We need the motor shaft for a robot's leg joint, 480 a year. Measure along the axis from the back face of the front bearing, positive to the rear.

- Ball bearings, 25 mm bore and 4 wide: from -4 to 0, and from 29 to 33.
- Rotor magnet ring, 62 mm bore: 5 to 27. The winding ahead of it leaves 76 mm clear.
- Encoder disc, 24.5 mm bore: 35.1 to 36.5.
- Sun gear on a hollow steel shank, 18 mm across, coming from the front. Its knurled end, 18.06 over the crests, sits from 7 to 21. The teeth begin at -5.5.
- A 14 mm cable tube passes through everything and turns at another speed, so it mustn't touch.

Peak torque is 8.9 N m, at up to 2,420 rpm. The joint is closed and runs warm. Keep the inertia low.

Everything sits on one axis, so I turn the shaft from 7075-T6. It is light, and strong enough for a pressed steel shank. Socket and journals are cut in one chucking to keep the gear true.

The socket is 18.0 mm, 0.06 under the knurl, and ends on a floor at 21. Ahead of the seat it opens to 18.3, so the shank passes free under the front bearing and the press doesn't swell that journal. The front end stops at -5, 0.5 behind the teeth.

The journals are 25.01 mm, a light press. The magnet ring is bonded on 61.95 mm against a 65 mm shoulder. A 15 mm bore leaves 0.5 all round the cable tube. Eight 12.5 mm holes through the hub, on a 44.5 mm circle, take out mass and inertia; 2.5 mm of metal stays under the magnet seat.

CAD program (OpenSCAD, mm):

```openscad
/*
Rotor shaft 120.

z = 0 is the joint's output face, and z points to the front. The brief's zero, the back face of the front bearing, lies at z = -40.5.
*/

$fn = 180;
eps = 0.01;

BOND = 0.05;
LEAD_IN = 0.4;  // chamfer
SUN_FREE = 0.3;
SUN_GAP = 0.5;
RING_GRIP = 0.01;  // a rotor bearing's inner ring is pressed, which takes 0.007 of its C3 play of 0.011 or more
ROTOR_BEARING = 4;
WAVE_HIGH = 0.7;  // fitted height of the wave washer behind the rear rotor bearing
DISC_GAP = 2.7;

// z = 0 is the output face; the module lies below it
bearing = 13;  // crossed roller bearing: width
reducer = 24;  // reducer: width
rotor = 62;  // motor: rotor bore, stack, end winding
stack = 20;
winding = 5;
journal = 25;  // rotor bearings, 67 series: bore
tube = 14;  // cable tube, 1 mm wall
shank = [18, 14];  // of the first sun: diameter, and the length that is pressed into the rotor's hub

front = -bearing - reducer;  // housing's front face
wall = front + 0.5 - ROTOR_BEARING;  // back of its front wall
core = wall - 1 - winding;  // front of the stator's stack
back = core - stack - winding - 3 - WAVE_HIGH;  // housing's back face
rear = back + 1 + WAVE_HIGH;  // back of the rear rotor bearing
board = back - 4.5;  // driver board's front face
disc = board + DISC_GAP;  // face of the rotor's code disc
tail_d = journal - 0.5;
journal_r = (journal + RING_GRIP) / 2;

gears_low = front + 2;  // back of the gears
shaft_end = gears_low - SUN_GAP;  // front of the rotor shaft
mouth = core - 1;  // the shank's seat lies amid the hub, so that it swells neither journal
floor_z = mouth - shank[1];

bore = tube / 2 + 0.5;
seat = (rotor - BOND) / 2;
collar = journal / 2 + 1;
tail = (tail_d - BOND) / 2;
low = core - stack - 1;
shoulder = rear + ROTOR_BEARING;


// The point at a distance from corner p on its way to corner q.
function toward(p, q, distance) =
    let (a = [p[0], p[1]], b = [q[0], q[1]])
    a + distance * (b - a) / norm(b - a);

// A turned outline [r, z], with the corners [r, z, size] broken.
function chamfered(points) =
    let (n = len(points))
    [for (i = [0 : n - 1])
        let (p = points[i])
        each len(p) > 2
            ? [toward(p, points[(i + n - 1) % n], p[2]),
               toward(p, points[(i + 1) % n], p[2])]
            : [p]];

// From the bore to the front journal: a socket with a floor for the first sun's shank.
shaft_front = [
    [bore, floor_z],
    [shank[0] / 2, floor_z],
    [shank[0] / 2, mouth],
    [(shank[0] + SUN_FREE) / 2, mouth + LEAD_IN],
    [(shank[0] + SUN_FREE) / 2, shaft_end, 0.3],
    [journal_r, shaft_end, 0.2]
];

shaft_outline = concat(shaft_front, [
    [journal_r, wall],
    [collar, wall],
    [collar, core + 2.5],
    [rotor / 2 + 1.5, core + 2.5, 0.3],
    [rotor / 2 + 1.5, core + 1],
    [seat, core + 1],
    [seat, low, LEAD_IN],
    [collar, low],
    [collar, shoulder],
    [journal_r, shoulder],
    [journal_r, rear - 0.5],
    [tail, rear - 0.8],
    [tail, disc, 0.3],
    [bore, disc]
]);

// Places on a bolt circle; the x axis runs between two of them.
module ring_of(circle_d, count) {
    for (k = [0 : count - 1])
        rotate([0, 0, (k + 0.5) * 360 / count])
            translate([circle_d / 2, 0, 0])
                children();
}

// Lightening holes in the wall between hub and rotor seat.
module lightening() {
    ring_of((rotor + journal + 2) / 2, 8)
        translate([0, 0, low - eps])
            cylinder(d = (rotor - journal) / 2 - 6, h = core + 2.5 - low + 2 * eps);
}

difference() {
    rotate_extrude()
        polygon(chamfered(shaft_outline));
    lightening();
}
```
